Halfway up a lamp's cage, one piece has to join two tiers of pillars and hold down the glass and gauze stack. All positions are from the lamp's axis.

Five lower pillars, 5 mm across, stand at 38 mm radius, the first at 90 degrees and the others 72 degrees apart. Five upper pillars, 5.5 mm across, stand at 37 mm radius, the first at 270 degrees, again 72 degrees apart. All end in 3.8 mm tails, which are to be fixed here for good.

Through the middle rises the gauze's brass foot, 50.8 mm across. Round it lies a wave spring, 60 mm outside and 52.4 mm inside, which pushes up with 135 N. The gauze's flange is 57.6 mm across and must not pass. The hook's pull, 150 N, comes down through the upper pillars and may fall on one of them. Wet pit air; 8,000 pieces a year.

A flat plate ring links the two tiers directly, and at this number it can be stamped. I use 3.04 mm DC01 steel, painted.

The bore is 52 mm: 0.6 mm clear all round the gauze's foot, yet smaller than the flange and the spring, so both stay under the ring. The outside is 86 mm, which leaves 3.1 mm of metal outside the lower pillars' holes, just over the sheet's thickness, as piercing needs.

The ten 3.8 mm holes alternate every 36 degrees, so each upper pillar stands midway between two lower ones. Taking that span as a beam 44.7 mm long, with the whole 150 N on one pillar, the moment is 1,680 N mm. The section through the hole has a modulus of about 20 mm³, giving 82 MPa, which mild steel carries without yielding.

The rivet holes are pierced first, then bore and rim are cut together. Tumbling rounds the edges.

The part in OpenSCAD (millimetres):

```openscad
// Middle ring.

$fn = 96;

PILLARS = 5;
LOWER_ANGLE = 90;
UPPER_ANGLE = 270;
LOWER_AT = 38;
UPPER_AT = 37;
RIVET_HOLE = 3.8;
MIDDLE_R = 43;
MIDDLE_BORE_R = 26;
MIDDLE_T = 3.04;
MIDDLE_EDGE = 0.4;  // its rim is as round as tumbling leaves it

eps = 0.01;

module ring_profile() {
    hull() {
        translate([MIDDLE_BORE_R, 0])
            square([MIDDLE_R - MIDDLE_EDGE - MIDDLE_BORE_R, MIDDLE_T]);
        for (y = [MIDDLE_EDGE, MIDDLE_T - MIDDLE_EDGE])
            translate([MIDDLE_R - MIDDLE_EDGE, y])
                circle(r = MIDDLE_EDGE, $fn = 32);
    }
}

module rivet_holes(at, start_angle) {
    for (i = [0 : PILLARS - 1])
        rotate([0, 0, start_angle + i * 360 / PILLARS])
            translate([at, 0, -eps])
                cylinder(d = RIVET_HOLE, h = MIDDLE_T + 2 * eps);
}

difference() {
    rotate_extrude($fn = 180)
        ring_profile();
    rivet_holes(LOWER_AT, LOWER_ANGLE);
    rivet_holes(UPPER_AT, UPPER_ANGLE);
}
```
